- Job: the fixed toothing along which a painting robot's carriage drives itself. Two lie end to end, and the pinion crosses their joint.
- Pinion: module 3, 20°, 25 straight teeth, 28 wide. Its axis is upright, 37.5 mm in front of the pitch line; its teeth begin 2 mm above the seat.
- Seat: a milled steel bar 18 thick that may be drilled and tapped. It begins 3 mm in front of the pitch line and runs on behind it.
- Room: a guide block passes 32 mm behind the pitch line; the carriage passes 48 above the seat.
- The pinion's axis covers about 2.1 m, overrun included.
- Tooth force: 1,600 N steady, 4,800 N peak.
- Greased, in a booth with overspray.
- 120 a year.

One bar would have to be over 2.1 m long, so the toothing is split into two equal racks. Each is 159 pitches long less 0.4 mm and ends in the middle of a tooth gap, so the pitch runs on across the joint.

The section is 29 mm square C45 with milled teeth. It meets 27 of the pinion's 28 mm and ends 26 behind the pitch line, 6 clear of the guide block. With the whole peak on one tooth, bending is 4,800 / (27 × 3 × 0.48) = 123 MPa, which calls for no hardening. The flanks do call for it: their pressure is 190 × 2.49 × √(force / (27 × 75)), or 420 MPa at the steady force and 730 at the peak, and unhardened C45 endures about 550. Left soft, they would pit under repeated hard starts and stops, so the milled teeth must be induction hardened to 50 to 55 HRC and the bar straightened afterwards. The gaps are cut 0.18 wider than nominal for backlash.

Twelve 9 mm holes at 120 pitch take M8 screws from above. They lie 16 behind the pitch line, which leaves 7.7 mm of metal to the tooth roots and 5.5 behind.

The part in FreeCAD (millimetres):

```python
"""Rack. The pitch line lies on x, the teeth point to -y."""

import math
import FreeCAD as App
import Part
from FreeCAD import Vector

CLEAR = {3: 3.4, 4: 4.5, 5: 5.5, 6: 6.6, 8: 9, 10: 11, 12: 13.5, 16: 17.5}
m = 3  # module
BACKLASH = 0.06  # of the module
RACK_S = 29
RACK_TEETH = 159
RACK_HOLE_Y = 16
RACK_PITCH = math.pi * m
RACK_L = RACK_TEETH * RACK_PITCH
RACK_HOLES = [120 * (k - 5.5) for k in range(12)]

slope = math.tan(math.radians(20))


def gap(y):
    """Half the width of a tooth gap at height y."""
    return RACK_PITCH / 4 + BACKLASH * m / 2 - y * slope


tip, root, back = -m, 1.25 * m, RACK_S - m
end = RACK_L / 2 - 0.2
half_tip = RACK_PITCH / 2 - gap(tip)
half_root = RACK_PITCH / 2 - gap(root)

points = [Vector(-end, root, 0)]
for k in range(RACK_TEETH):
    x = (k - (RACK_TEETH - 1) / 2) * RACK_PITCH
    points += [
        Vector(x - half_root, root, 0),
        Vector(x - half_tip, tip, 0),
        Vector(x + half_tip, tip, 0),
        Vector(x + half_root, root, 0),
    ]
points += [Vector(end, root, 0), Vector(end, back, 0), Vector(-end, back, 0)]

profile = Part.Face(Part.makePolygon(points + [points[0]]))
rack = profile.extrude(Vector(0, 0, RACK_S))

holes = [Part.makeCylinder(CLEAR[8] / 2, RACK_S + 2, Vector(x, RACK_HOLE_Y, -1)) for x in RACK_HOLES]
result = rack.cut(holes)
Part.show(result)
```
